Hollow shaft between motor and strain wave gear in a robot joint; 3,000 a year.

Datum: joint's output face z = 0, all in mm.
- Wave generator, bore 25 with a flat 11.72 from the axis: z = 8.8 to 15.2, stopped by the shaft's end.
- Seal lip on 25: z = 17 to 21.
- Ball bearings 25 x 32 x 4, inner rings pressed: from z = 22 and 53.
- Rotor, bore 25: z = 29 to 49, key 2 x 2 x 8 at its middle; a spacer follows to z = 53.
- Brake parts, bore 25, from z = 57; their M25 x 0.5 nut works between z = 61.5 and 64.8.
- Encoder ring, bore 24: z = 64.8 to 66.5.
- Inside, bearings 15 x 21 x 4, bonded, from z = 8.8 and 62.5; a 15 mm stem turns between them.
- 2 Nm peak, 3,100 rpm, up to 85 °C, greased at the gear end.

Torque hardly loads this shaft: 2 Nm on the key's flank is 160 N over 6 x 1.2 mm, about 22 MPa. Room and inertia matter more, so it is turned from 7075-T6 and hard anodised against wear at the seal and the flat.

The bore is 19 mm, 2 mm clear of the stem all round, and opens to 21.02 mm for 4 mm at each end, so the stem bearings slide in and are bonded. Pressing them would use up their play.

Outside, only the length from z = 22 to 57 is 25.01 mm. Both ends are relieved to 24.98 mm, so a bearing slides freely until it reaches its own seat. A collar 27 mm across separates front bearing and rotor and locates both.

The keyway is only 1.2 mm deep, which keeps 1.8 mm of wall. The flat lies 11.7 mm from the axis and leaves 1.2 mm over the bearing recess. The thread ends before the 23.98 mm encoder seat, so the nut passes over that seat.

The model, in CadQuery:

```python
"""Large motor shaft."""

import math
import cadquery as cq

BEARING_FIT = 0.01  # interference in the inner ring of a thin ball bearing
SLIP = 0.02  # play of a ring, pilot or dowel that slides home by hand
BEARING_WIDTH = 4  # series 6700, sealed
END_TURNS = 2.5  # winding beyond the stator's stack
SHIELD_THICKNESS = 0.5
KEY_SIZE, KEY_LENGTH, KEY_DEPTH = 2, 8, 1.2  # DIN 6885
NUT_PITCH = 0.5
MAGNET_HUB = (1.7, 0.8)  # of the motor's ring: length on the shaft, and thickness of its web

# z runs from the face of the output disc back to the drive board
disc, ring, mount, brim, housing_floor = 7, 8.5, 6, 1.5, 3  # lengths: output disc, rigid ring, mount ring, flexspline's brim, housing's floor
stack = 20
shaft_d = 25
stem = (15, 21, 6702)  # diameter, its bearings' outside, their number
magnet_seat = 24  # on the shaft's end; the brake's nut passes over it

flat = shaft_d / 2 - 0.2 * (shaft_d - stem[1])  # from the axis; it drives the wave generator
ring_end = disc + ring
mount_end = ring_end + mount
housing_face = mount_end + brim
floor = housing_face + housing_floor
stack_start = floor + END_TURNS + 0.5
stack_end = stack_start + stack
shield_at = stack_end + END_TURNS + 1
rear_start = shield_at + SHIELD_THICKNESS
chamber = rear_start + BEARING_WIDTH + 1
shaft_start, shaft_end = disc + 1.8, chamber + 8.5


def broken(points):
    """An outline in which each corner given as (r, z, c) is chamfered by c."""
    out = []
    for k, p in enumerate(points):
        if len(p) == 2:
            out.append(p)
            continue
        for q in (points[k - 1], points[(k + 1) % len(points)]):
            share = p[2] / math.dist(p[:2], q[:2])
            out.append((p[0] + (q[0] - p[0]) * share, p[1] + (q[1] - p[1]) * share))
    return out


def turned(points):
    """A half section of (radius, z) points, revolved about z."""
    return cq.Workplane("XZ").polyline(broken(points)).close().revolve(360, (0, 0), (0, 1))


def motor_shaft_section():
    """Both ends are relieved, so that a bearing is pressed over its own seat only. The thread for the brake's nut lies before the encoder ring's seat."""
    journal, relief, recess, bore = (shaft_d + BEARING_FIT) / 2, (shaft_d - SLIP) / 2, (stem[1] + SLIP) / 2, stem[1] / 2 - 1
    front, rear, shoulder = shaft_start + BEARING_WIDTH, shaft_end - BEARING_WIDTH, shaft_end - MAGNET_HUB[0]
    seats_start, seats_end = floor - BEARING_WIDTH, rear_start + BEARING_WIDTH
    seat = (magnet_seat - SLIP) / 2
    step = [(relief, shoulder - NUT_PITCH), (seat, shoulder), (seat, shaft_end, 0.3)]
    return [(recess, shaft_start, 0.2), (relief, shaft_start, 0.3), (relief, seats_start - 0.5), (journal, seats_start), (journal, floor), (journal + 1, floor),
            (journal + 1, stack_start), (journal, stack_start), (journal, seats_end), (relief, seats_end + 0.5), *step,
            (recess, shaft_end, 0.2), (recess, rear), (bore, rear), (bore, front), (recess, front)]


key_plane = cq.Plane((shaft_d / 2 - KEY_DEPTH, 0, stack_start + stack / 2), (0, 0, 1), (1, 0, 0))
keyway = cq.Workplane(key_plane).slot2D(KEY_LENGTH + 0.2, KEY_SIZE).extrude(KEY_SIZE)

drive_flat = (
    cq.Workplane("XY")
    .box(2, shaft_d, ring_end, centered=(False, True, False))
    .translate((flat, 0, 0))
)

result = turned(motor_shaft_section()).cut(keyway).cut(drive_flat)
```
